The front wall of a drone's battery box stops the battery and backs a camera bracket. Origin: box centre line, at the underside of the box's floor; z up.

- Corner posts, 8 mm square, at x = ±49, with M3 threads at z = 16 and 69.
- Two bracket struts, 6 mm wide, press on its front at x = ±49. Their M3 screws come through posts and wall at z = 81 and 95.
- The camera hangs 113 mm ahead of the wall. It weighs 0.8 kg and pulls down with 25 N at full lift, when the aircraft carries nothing else.
- Side walls: inner faces at x = ±53, lower edges at z = -4. They end level with the posts' front faces, behind this wall. Body plate above at z = 108.
- The battery's front, 86 x 88 mm, is centred on z = 50 and rests on foam against this wall. It weighs 3 kg.
- Cooling air should reach the battery.

One is needed per aircraft, so 120 a year. It works outdoors.

The camera's pull makes 25 x 0.113 = 2.8 N·m, shared by two struts. On screws 14 mm apart that is 100 N each, and the screws clamp the wall between strut and post. The wall is only squeezed there, so 2 mm of phenolic laminate is enough.

Most of the area is free. A 70 x 78 mm window, centred on the battery, lets air in and leaves a rim 8 mm wide at the sides and 5 mm at top and bottom for the battery's foam to rest on.

The plate is 106 mm wide, flush with the posts' outer faces. The side walls end behind it, so it needs no play between them. Its foot is level with theirs, at z = -4. Its top stays 0.5 mm below the body plate, so that the posts set the box's height and not this edge.

Both edges are cut back by 5 mm between the lower screws. The plate is routed from sheet, and the window's corners have a 5 mm radius.

CAD program (CadQuery, mm):

```python
"""Cage end, drawn flat: x across, y up, with the brief's z = 0 at y = 276. The thickness runs forward from the wall's back."""

import cadquery as cq

ARM_Z = 407
PLATE_GAP = 40
LOWER_T = 3
LOWER_TOP = ARM_Z - PLATE_GAP / 2
LOWER_Z = LOWER_TOP - LOWER_T
CLEAR = {3: 3.4, 4: 4.5}  # clearance holes
PLATE_R = 5
CAGE = (110, 250)
CAGE_Z = 272
CAGE_T = 2
BAR = 8
CAGE_POST = (CAGE[0] / 2 - CAGE_T - BAR / 2, CAGE[1] / 2 - CAGE_T - BAR / 2)
END_SCREW_Z = (292, 345)
STRUT_SCREW_Z = (357, 371)
END_WINDOW, END_WINDOW_Z = (70, 78), 326
END_RECESS, RECESS_EDGE, RECESS_R = 5, 5, 2.5  # between their screws the plates are cut back, and the bright posts show


def rounded_plate(x, y, width, height, radius):
    return (
        cq.Workplane("XY")
        .center(x, y)
        .rect(width, height)
        .extrude(CAGE_T)
        .edges("|Z")
        .fillet(radius)
    )


def recess(edge, deep, low, high):
    """In a plate's upright edge."""
    return rounded_plate(edge, (low + high) / 2, 2 * deep, high - low - 2 * RECESS_EDGE, RECESS_R)


def cage_end():
    end = rounded_plate(0, (CAGE_Z + LOWER_Z - 0.5) / 2, CAGE[0] - 2 * CAGE_T, LOWER_Z - 0.5 - CAGE_Z, 2)
    end = end.cut(rounded_plate(0, END_WINDOW_Z, *END_WINDOW, PLATE_R))
    for side in (1, -1):
        end = end.cut(recess(side * (CAGE[0] / 2 - CAGE_T), END_RECESS, *END_SCREW_Z))
    screws = (
        cq.Workplane("XY")
        .pushPoints([(side * CAGE_POST[0], z) for side in (1, -1) for z in END_SCREW_Z + STRUT_SCREW_Z])
        .circle(CLEAR[3] / 2)
        .extrude(CAGE_T)
    )
    return end.cut(screws)


result = cage_end()
```
